An operator's monitor and keyboard swing on an arm beside a machine, and this bracket carries the arm's vertical pivot 35 mm in front of a flat steel wall, which has holes for M6 screws from behind, 32 mm apart across and 70 mm apart in height. A 20 mm pin reaches 32 mm down into it, with an M10 thread in its lower end, 24 mm deep; a clamping lever with a 100 mm stud draws that pin down from below, and an 8 mm stop pin, 20 mm from the pivot and 46 degrees clockwise from straight out as seen from above, limits the swing. Weight and a leaning hand load the pivot with 100 N m and 200 N; 60 a year.

The lever's stud sets the height. At 115 mm its 100 mm end reaches 17 mm into the pin's thread, a good hold for M10.

A section of 60 x 50 mm then gives 35 mm back to the wall and 25 mm round the axis. It is the same all the way up, so the bracket is sawn from 6061-T6 bar and faced at both ends.

From the top come a 20 mm H7 bore, 34 mm deep, and the 8 mm hole for the stop pin. An 11 mm hole runs on down for the stud. Over 32 mm of pin the edge pressure is 6 x 100,000 / (20 x 32²) = 29 MPa, low for this alloy.

Four M6 threads, 18 mm deep, face the wall. The upper pair sits 85 mm above the lower edge, so the load pulls each with about 630 N.

CAD program (build123d, mm):

```python
"""Console bracket."""

import math
from functools import cache
from build123d import *

X = Vector(1, 0, 0)
Z = Vector(0, 0, 1)
CLEAR = {2.5: 2.9, 3: 3.4, 4: 4.5, 5: 5.5, 6: 6.6, 8: 9, 10: 11}  # ISO 273, medium
SPOT = {3: 6.5, 4: 8, 5: 10, 6: 11, 8: 15, 10: 18}  # counterbores for ISO 4762 heads
LEAD_IN, DOWEL = 0.5, 8


def both(value, about=0):
    return about - value, about + value


def grid(xs, ys, zs):
    """Every point of the given x, y and z values; each is one number or several."""
    xs, ys, zs = ((v if isinstance(v, (tuple, list)) else (v,)) for v in (xs, ys, zs))
    return [Vector(x, y, z) for x in xs for y in ys for z in zs]


END = 1035
PIVOT_X = (1070, 1130)
BRACKET_Z = ((960, 1075), (986, 1030))
BRACKET_W = (50, 56)
BRACKET_BOLTS = [grid(END, both(16), zs) for zs in ((975, 1045), (996, 1020))]
ARM_HEADINGS = (-76, 21)
ARM_MIDS = (30, 0)
SWIVEL_R = 20
PIN_IN = 16
PIVOT_D = 20
PIVOT_IN = 32
BRACKET_PINS = [heading + mid for heading, mid in zip(ARM_HEADINGS, ARM_MIDS)]


def facing(point, way):
    return Plane(origin=point, z_dir=way).location


def boss(points, way, d, high, mode=Mode.ADD):
    """Cylinders that stand on the points and rise along way."""
    with Locations(*[facing(p, way) for p in points]):
        Cylinder(d / 2, high, align=(Align.CENTER, Align.CENTER, Align.MIN), mode=mode)


def drill(points, way, d, deep):
    """Holes whose mouths lie at the points and look along way. A tapped hole has its thread's major diameter."""
    boss(points, -way, d, deep, Mode.SUBTRACT)


def clear(points, way, thread, deep, sunk=0):
    """Clearance holes for a screw, counterbored if its head is sunk."""
    drill(points, way, CLEAR[thread], deep)
    if sunk:
        drill(points, way, SPOT[thread], sunk)


def bearing_seat(point, way, d, deep):
    """Bored, with a lead-in."""
    drill([point], way, d, deep)
    with Locations(facing(point, -way)):
        Cone(d / 2 + LEAD_IN, d / 2, LEAD_IN, align=(Align.CENTER, Align.CENTER, Align.MIN), mode=Mode.SUBTRACT)


def shifted(points, by):
    return [Vector(p) + by for p in points]


def course(points):
    """Lines through (u, v) or (u, v, radius), with a tangent arc at each point that has a radius."""
    edges, last = [], Vector(*points[0][:2])
    for a, b, c in zip(points, points[1:], points[2:]):
        corner, radius = Vector(*b[:2]), b[2] if len(b) > 2 else 0
        back, on = ((Vector(*p[:2]) - corner).normalized() for p in (a, c))
        reach = radius / math.tan(math.radians(back.get_angle(on)) / 2)
        edges.append(Edge.make_line(last, corner + back * reach))
        last = corner + on * reach
        if radius:
            edges.append(Edge.make_tangent_arc(corner + back * reach, -back, last))
    return edges + [Edge.make_line(last, Vector(*points[-1][:2]))]


def upward(face):
    return face if face.normal_at().Z > 0 else -face


def prism(section, axis, span, mode=Mode.ADD):
    """Extrudes a section along X (drawn in y, z), Y (drawn in x, z) or Z (drawn in x, y) between two values."""
    plane = {"X": Plane.YZ.offset(min(span)), "Y": Plane.XZ.offset(-max(span)), "Z": Plane.XY.offset(min(span))}[axis]
    extrude(plane * section, amount=abs(span[1] - span[0]), dir=plane.z_dir, mode=mode)


def pad(us, vs, radius):
    """A rectangle with round corners between two values each way."""
    (u0, u1), (v0, v1) = sorted(us), sorted(vs)
    wire = Wire(course([((u0 + u1) / 2, v0), (u1, v0, radius), (u1, v1, radius), (u0, v1, radius), (u0, v0, radius), ((u0 + u1) / 2, v0)]))
    return upward(Face(wire))


def polar(radius, angle, z=0):
    return Vector(radius * math.cos(math.radians(angle)), radius * math.sin(math.radians(angle)), z)


def bracket_holes(k):
    """The pivot's axis is z; the bracket's top lies on z = 0."""
    bearing_seat((0, 0, 0), Z, PIVOT_D, PIVOT_IN + 2)  # H7
    drill([polar(SWIVEL_R, BRACKET_PINS[k])], Z, DOWEL, PIN_IN + 2)  # H7
    drill(shifted(BRACKET_BOLTS[k], Vector(-PIVOT_X[k], 0, -BRACKET_Z[k][1])), -X, 6, 18)


@cache
def make_console_bracket():
    back, high, half = END - PIVOT_X[0], BRACKET_Z[0][1] - BRACKET_Z[0][0], BRACKET_W[0] / 2
    with BuildPart() as bracket:
        prism(pad((back, half), both(half), 3), "Z", (-high, 0))
        bracket_holes(0)
        clear([(0, 0, 0)], Z, 10, high)
    return bracket.part


result = make_console_bracket()
```
